This cover closes a hobby servo's gearbox and carries the servo on its tray by four 4.5 mm holes at 48.8 × 9.6 mm, the tray face being level with the joint below; 50,000 are needed a year. Heights are from that joint, a 20.2 × 40.5 mm outline with a rebate 0.8 deep inside a 0.7 rim, and y from its middle: four 2 mm thread-forming screws rise at x ±7.7, y ±17.85 to 4.4; a 10 × 3 bearing on a 6 mm shaft starts at 8.8, y 10.1, under 168 N; two 3.5 × 1.6 pin bushes start at 8.5, y −0.65 and −10.25. A 14.9 mm wheel at y −0.65 reaches 8.4, and a 2 mm pin, standing from a gear face at 5.5 up to 7.9 on a 5.6 radius about the shaft, must stop 95° either side of +y against 0.82 N m.

Seats, stops, screw holes and tabs all face up or down, so one two-plate moulding in glass-filled nylon makes them, with 0.5° draft. Side walls are 1.4 mm and roofs 1.2. The main roof's underside is at 7.5, too low for the wheel, so a ridge lifts it to 9.9 over the gears.

The bearing seat is 9.97 mm, a 0.03 press, in a ring 1.2 thick. A 0.8 rib ties it to both bush bosses.

The stop pin brings 0.82 / 0.0056 = 146 N. A flat post would meet it on a line, so each post has a hollow face that wraps the pin; over about 1.4 × 2.1 mm the pressure is 50 MPa. The posts are cored.

The tabs are 2.5 thick, each with a sloping rib 1.7 high at the body. Their holes open to the ends through 2.8 mm slots. The screws get 1.6 mm pilot holes that run 2.4 past their points.

The part in FreeCAD (millimetres):

```python
"""Top cover. z = 0 is the seam, level with the underside of the tabs."""

import math
import FreeCAD as App
import Part
from FreeCAD import Vector

LENGTH, WIDTH, CORNER_R, EDGE_R = 40.5, 20.2, 0.7, 0.3
SEAM_Z = 26.9
SHOULDER_Z = 35.6
WALL, SKIN, RIB, INNER_R, DRAFT = 1.4, 1.2, 0.8, 0.5, 0.5  # side walls; floors and roofs; ribs; inside corners
TAPER = math.tan(math.radians(DRAFT))
RIM = 0.7
LIP_H = 0.8
LIP_R = 1.6
LIP_PLAY = 0.05
SCREW_X = 7.7
SCREW_Y = 17.85
SCREW_PILOT_D = 1.6
SCREW_PILOT_L = 7.6
SCREW_BOSS_R = 1.9
TAB_SPAN, TAB_T, TAB_R = 56.0, 2.5, 2.2
MOUNT_X, MOUNT_Y, MOUNT_D, MOUNT_SLOT = 4.8, 24.4, 4.5, 2.8  # standard-size servo mounting; the body tilts, lead first, into a cut-out of 41.5 x 20.7
GUSSET_W, GUSSET_H, GUSSET_L, GUSSET_R = 0.9, 1.8, 6.3, 0.4
RIDGE_Z, RIDGE_W, HUMP_D, HUMP_BLEND = 38.0, 17.4, 19.9, 8.0
PAD_Z, PAD_Y, PAD_L = 38.4, -8.1, 13.0
PIP_D, PIP_L, ARC_R, ARC_Z = 4.6, 2.8, 6.5, 37.5
BOSS_D, BOSS_Z, CROWN_D, CROWN_Z, CROWN_HOLE_D = 13.0, 39.5, 11.2, 39.6, 6.2
VAULT_W = 15.4  # the room under the ridge
LABEL_W = 15.8
LABEL_L = 11.0
LABEL_R = 0.8
LABEL_SUNK = 0.3
LABEL_PLAY = 0.1
STAGES = [(0.3, 12, 52), (0.3, 14, 50), (0.4, 12, 36), (0.5, 12, 31)]
CENTRES = [m * (pinion + wheel) / 2 for m, pinion, wheel in STAGES]
OUTPUT_Y = 10.1
CENTRE_Y = OUTPUT_Y - CENTRES[3]
MOTOR_Y = CENTRE_Y - CENTRES[0]
STOP_ANGLE = 95  # to the hard stops
PRESS = 0.03
CHAMFER, RELIEF = 0.2, 0.2  # lead-ins; clearances
BUSH_D = 3.5
BUSH_H = 1.6
BUSH_BOSS_D = 5.6
TOP_BUSH_Z = 35.4
TOP_BOSS_Z = 35.5
UPPER_BEARING = (6, 10, 3)
RING_T = 0.45
UPPER_BEARING_Z = 35.7
STOP_D = 2.0
STOP_R = 5.6
POST_Z, POST_T, POST_WRAP, POST_CORE_D, POST_CORE_X = 32.7, 3.4, 0.5, 1.4, 7.2  # the posts' hollow faces wrap round the stop pin
CORNERS = [(sx * SCREW_X, sy * SCREW_Y) for sx in (-1, 1) for sy in (-1, 1)]


def cornered(*corners):
    """A plan with right-angled corners, given counter-clockwise as (x, y, radius). It draws its wire at height z, with all sides moved in by inset."""
    def plan(inset, z):
        bends = []
        for i, (x, y, radius) in enumerate(corners):
            before, after = corners[i - 1], corners[(i + 1) % len(corners)]
            a = Vector(x - before[0], y - before[1], 0).normalize()
            b = Vector(after[0] - x, after[1] - y, 0).normalize()
            turn = a.cross(b).z  # 1 at an outward corner, -1 at an inward one
            corner = Vector(x, y, z) + (b - a) * (turn * inset)
            r = radius - turn * inset if radius else 0.0
            bends.append((corner - a * r, corner + (b - a) * (r * (1 - math.sqrt(0.5))), corner + b * r, r))
        edges = []
        for i, (start, middle, end, r) in enumerate(bends):
            last = bends[i - 1][2]
            if (start - last).Length > 1e-6:
                edges.append(Part.LineSegment(last, start).toShape())
            if r:
                edges.append(Part.Arc(start, middle, end).toShape())
        return Part.Wire(edges)
    return plan


def rectangle(width, length, radius=0.0, x=0.0, y=0.0):
    """The plan of a rectangle centred on x, y."""
    w, l = width / 2, length / 2
    return cornered((x - w, y - l, radius), (x + w, y - l, radius), (x + w, y + l, radius), (x - w, y + l, radius))


def round_end(solid, z, radius):
    """Fillets all edges that lie at height z."""
    return solid.makeFillet(radius, [e for e in solid.Edges if all(abs(v.Z - z) < 1e-6 for v in e.Vertexes)])


def drafted(plan, z, amount, rounded=0.0):
    """A plan extruded from height z, up or down, with draft on every side; rounded is the radius round its far end."""
    prism = Part.makeLoft([plan(0.0, z), plan(abs(amount) * TAPER, z + amount)], True, True)
    return round_end(prism, z + amount, rounded) if rounded else prism


def drafted_disc(radius, y, z, amount, x=0.0):
    """A disc extruded from height z, up or down, with draft."""
    height = abs(amount)
    return Part.makeCone(radius, radius - height * TAPER, height, Vector(x, y, z), Vector(0, 0, math.copysign(1, amount)))


def room_plan():
    """The inside of a plastic case part, with a block left in each corner for the screws."""
    x, y = WIDTH / 2 - WALL, LENGTH / 2 - WALL
    block_x, block_y = SCREW_X - SCREW_BOSS_R, SCREW_Y - SCREW_BOSS_R
    return cornered(
        (x, -block_y, INNER_R), (x, block_y, INNER_R), (block_x, block_y, SCREW_BOSS_R),
        (block_x, y, INNER_R), (-block_x, y, INNER_R), (-block_x, block_y, SCREW_BOSS_R),
        (-x, block_y, INNER_R), (-x, -block_y, INNER_R), (-block_x, -block_y, SCREW_BOSS_R),
        (-block_x, -y, INNER_R), (block_x, -y, INNER_R), (block_x, -block_y, SCREW_BOSS_R))


def gusset():
    """The rib on the +y tab, with a round crest that runs out in the tab's face."""
    wall, slope = LENGTH / 2 - EDGE_R, GUSSET_H / (GUSSET_L + EDGE_R)
    x, end = -GUSSET_W / 2, wall + GUSSET_L + RIM
    side = Part.makePolygon([
        Vector(x, wall, SKIN),
        Vector(x, end, SKIN),
        Vector(x, end, TAB_T - slope * (RIM - EDGE_R)),
        Vector(x, wall, TAB_T + GUSSET_H),
        Vector(x, wall, SKIN)])
    rib = Part.Face(side).extrude(Vector(GUSSET_W, 0, 0))
    # The two sloping edges are the longest
    return rib.makeFillet(GUSSET_R, [e for e in rib.Edges if e.Length > GUSSET_L + RIM + 0.1])


def hump_plan(inset, z):
    """The outline of hump and ridge, with a blend between them."""
    side, radius, blend = RIDGE_W / 2 - inset, HUMP_D / 2 - inset, HUMP_BLEND + inset
    blend_x = side + blend
    angle = math.acos(blend_x / (radius + blend))
    blend_y = OUTPUT_Y - (radius + blend) * math.sin(angle)
    right = [
        Vector(side, PAD_Y + inset, z),
        Vector(side, blend_y, z),
        Vector(blend_x - blend * math.cos(angle / 2), blend_y + blend * math.sin(angle / 2), z),
        Vector(radius * math.cos(angle), OUTPUT_Y - radius * math.sin(angle), z)]
    left = [Vector(-p.x, p.y, p.z) for p in right]
    return Part.Wire([
        Part.LineSegment(left[0], right[0]).toShape(),
        Part.LineSegment(right[0], right[1]).toShape(),
        Part.Arc(right[1], right[2], right[3]).toShape(),
        Part.Arc(right[3], Vector(0, OUTPUT_Y + radius, z), left[3]).toShape(),
        Part.Arc(left[3], left[2], left[1]).toShape(),
        Part.LineSegment(left[1], left[0]).toShape()])


def crest():
    """What stands on the top cover's shoulder, blended into it: hump, ridge, label pad with its pip, and arc. z = 0 is the shoulder."""
    hump = drafted(hump_plan, 0, RIDGE_Z - SHOULDER_Z, EDGE_R)
    x, low, high = RIDGE_W / 2, PAD_Y - PAD_L / 2, PAD_Y + PAD_L / 2
    plate = drafted(cornered((-x, low, EDGE_R), (x, low, EDGE_R), (x, high, 0), (-x, high, 0)), 0, PAD_Z - SHOULDER_Z, EDGE_R / 2)
    r, tip = PIP_D / 2, high + PIP_L
    pip = drafted(cornered((-r, PAD_Y, 0), (r, PAD_Y, 0), (r, tip, r), (-r, tip, r)), 0, PAD_Z - SHOULDER_Z, EDGE_R / 2)
    arc = round_end(drafted_disc(ARC_R, MOTOR_Y, 0, ARC_Z - SHOULDER_Z), ARC_Z - SHOULDER_Z, EDGE_R / 2)
    # The foot reaches past the shoulder's round edge only beside the hump
    foot_x, foot_y, foot_h = RIDGE_W / 2 + 3 * EDGE_R, MOTOR_Y - ARC_R - 2 * EDGE_R, 2 * EDGE_R
    foot = Part.makeCylinder(HUMP_D / 2 + EDGE_R + LIP_PLAY, foot_h, Vector(0, OUTPUT_Y, -foot_h))
    foot = foot.fuse(Part.makeBox(2 * foot_x, OUTPUT_Y - foot_y, foot_h, Vector(-foot_x, foot_y, -foot_h))).removeSplitter()
    raised = hump.multiFuse([plate, pip, arc]).removeSplitter()
    raised = raised.fuse(foot).removeSplitter()
    floor = [f for f in raised.Faces if all(abs(v.Z) < 1e-6 for v in f.Vertexes)][0]
    inner = min(floor.Wires, key=lambda wire: wire.BoundBox.DiagonalLength)
    return raised.makeFillet(EDGE_R, inner.Edges)


shoulder, ridge, pad = SHOULDER_Z - SEAM_Z, RIDGE_Z - SEAM_Z, PAD_Z - SEAM_Z
ceiling, vault, seat = shoulder - SKIN, ridge - SKIN, TOP_BOSS_Z - SEAM_Z
bearing_d, seat_d, seat_h = UPPER_BEARING[1], UPPER_BEARING[1] - PRESS, UPPER_BEARING_Z + UPPER_BEARING[2] - TOP_BOSS_Z

# Body, and the crest on its shoulder, which ends flush with its sides
plan = rectangle(WIDTH, LENGTH, CORNER_R)
cover = drafted(plan, 0, shoulder, EDGE_R)
top = crest().translated(Vector(0, 0, shoulder)).common(drafted(plan, 0, CROWN_Z - SEAM_Z))
cover = cover.fuse(top).removeSplitter()

# Mounting tabs with keyhole slots, each blended into the body and braced by a gusset
keyholes = []
for x in (-MOUNT_X, MOUNT_X):
    for end in (-1, 1):
        centre = Vector(x, end * MOUNT_Y, 0)
        hole = Part.makeCone(MOUNT_D / 2, MOUNT_D / 2 + TAB_T * TAPER, TAB_T, centre)
        hole.rotate(centre, Vector(0, 0, 1), end * 90)  # the seam falls in the slot
        slot = rectangle(MOUNT_SLOT, MOUNT_D, 0, x, end * (MOUNT_Y + MOUNT_D / 2))
        keyholes += [hole, Part.makeLoft([slot(0, 0), slot(-TAB_T * TAPER, TAB_T)], True, True)]
tabs = drafted(rectangle(WIDTH, TAB_SPAN, TAB_R), 0, TAB_T).cut(keyholes)
cover = cover.fuse(round_end(tabs, TAB_T, EDGE_R / 2)).removeSplitter()
blend_span = LENGTH + 2 * EDGE_R - 2 * (TAB_T + 2 * EDGE_R) * TAPER
blend_w = WIDTH - 2 * CORNER_R
blend = Part.makeBox(blend_w, blend_span, 2 * EDGE_R, Vector(-blend_w / 2, -blend_span / 2, TAB_T - EDGE_R))
for y in (-blend_span / 2, blend_span / 2):
    blend = blend.cut(Part.makeCylinder(EDGE_R, blend_w, Vector(-blend_w / 2, y, TAB_T + EDGE_R), Vector(1, 0, 0)))
cover = cover.fuse(blend).removeSplitter()
rib = gusset()
cover = cover.multiFuse([rib, rib.rotated(Vector(0, 0, 0), Vector(0, 0, 1), 180)]).removeSplitter()

# The label's recess
label = rectangle(LABEL_W + 2 * LABEL_PLAY, LABEL_L + 2 * LABEL_PLAY, LABEL_R + LABEL_PLAY, 0, PAD_Y)
cover = cover.cut(Part.Face(label(0, pad - LABEL_SUNK)).extrude(Vector(0, 0, LABEL_SUNK)))

# Boss round the spline, with a low crown
boss = Part.makeCylinder(BOSS_D / 2 + 2 * EDGE_R, EDGE_R, Vector(0, OUTPUT_Y, ridge - EDGE_R))
boss = boss.fuse(drafted_disc(BOSS_D / 2, OUTPUT_Y, ridge, BOSS_Z - RIDGE_Z))
boss = round_end(boss, BOSS_Z - SEAM_Z, EDGE_R / 2)
boss = boss.makeFillet(EDGE_R, [e for e in boss.Edges if type(e.Curve) == Part.Circle and abs(e.Curve.Radius - BOSS_D / 2) < 1e-6])
cover = cover.fuse(boss).removeSplitter()
cover = cover.fuse(Part.makeCylinder(CROWN_D / 2, CROWN_Z - BOSS_Z, Vector(0, OUTPUT_Y, BOSS_Z - SEAM_Z))).removeSplitter()

# Lip and gear room
inset = RIM + LIP_PLAY
lip = rectangle(WIDTH - 2 * inset, LENGTH - 2 * inset, LIP_R)
cover = cover.fuse(Part.Face(lip(0, -LIP_H)).extrude(Vector(0, 0, LIP_H))).removeSplitter()
cover = cover.cut(drafted(room_plan(), -LIP_H, LIP_H + ceiling, EDGE_R))
vault_l = OUTPUT_Y - PAD_Y + PAD_L / 2 - SKIN
cover = cover.cut([
    drafted_disc(HUMP_D / 2 - WALL - 2 * RELIEF, OUTPUT_Y, ceiling, vault - ceiling),
    drafted(rectangle(VAULT_W, vault_l, SKIN, 0, OUTPUT_Y - vault_l / 2), ceiling, vault - ceiling)])
cover = cover.cut(drafted_disc(ARC_R - SKIN, MOTOR_Y, ceiling, ARC_Z - SHOULDER_Z)).removeSplitter()

# Bearing ring and bush bosses, tied by a rib
cover = cover.multiFuse([
    drafted_disc(bearing_d / 2 + SKIN, OUTPUT_Y, vault, seat - vault),
    drafted(rectangle(RIB, OUTPUT_Y - MOTOR_Y, 0, 0, (OUTPUT_Y + MOTOR_Y) / 2), vault, seat - vault),
    drafted_disc(BUSH_BOSS_D / 2, CENTRE_Y, vault, seat - vault),
    drafted_disc(BUSH_BOSS_D / 2, MOTOR_Y, vault, seat - vault)]).removeSplitter()

# Two cored posts, hollowed where the stop pin meets them
pin_x, pin_y = STOP_R * math.sin(math.radians(STOP_ANGLE)), OUTPUT_Y + STOP_R * math.cos(math.radians(STOP_ANGLE))
post_x, post_y, post_h = bearing_d / 2 + LIP_PLAY, pin_y - STOP_D / 2, vault + SEAM_Z - POST_Z
post_w, post_l = WIDTH / 2 - RIM - post_x, POST_T + POST_WRAP
post = drafted(rectangle(post_w, post_l, 0, -post_x - post_w / 2, post_y + POST_WRAP - post_l / 2), vault, -post_h)
post = post.cut(Part.makeCone(STOP_D / 2, STOP_D / 2 + post_h * TAPER, post_h, Vector(-pin_x, pin_y, vault), Vector(0, 0, -1)))
outside = Part.makeBox(WIDTH, LENGTH, post_h, Vector(EDGE_R - RIDGE_W / 2 - WIDTH, -LENGTH / 2, ceiling + EDGE_R))
post = post.cut(outside)
cover = cover.multiFuse([post, post.mirror(Vector(0, 0, 0), Vector(1, 0, 0))]).removeSplitter()
cover = cover.cut([drafted_disc(POST_CORE_D / 2, post_y - POST_T / 2, POST_Z - SEAM_Z, post_h, x) for x in (-POST_CORE_X, POST_CORE_X)])

# Seats of bearing and bushes, and pilot holes for the case screws
place = Vector(0, OUTPUT_Y, seat)
cover = cover.cut(Part.makeCylinder(seat_d / 2, seat_h, place))
cover = cover.cut(Part.makeCone(seat_d / 2 + CHAMFER, seat_d / 2, CHAMFER, place))
cover = cover.cut(Part.makeCylinder(bearing_d / 2 - RING_T, seat_h + RELIEF / 2, place))
cover = cover.cut(Part.makeCylinder(CROWN_HOLE_D / 2, CROWN_Z - TOP_BOSS_Z, place))
for y in (CENTRE_Y, MOTOR_Y):
    cover = cover.cut(Part.makeCylinder((BUSH_D - PRESS) / 2, TOP_BUSH_Z + BUSH_H - TOP_BOSS_Z, Vector(0, y, seat)))
for x, y in CORNERS:
    place = Vector(x, y, -LIP_H)
    cover = cover.cut(Part.makeCylinder(SCREW_PILOT_D / 2, SCREW_PILOT_L, place))
    cover = cover.cut(Part.makeCone(SCREW_PILOT_D / 2 + EDGE_R, SCREW_PILOT_D / 2, EDGE_R, place))

result = cover.removeSplitter()
Part.show(result)
```
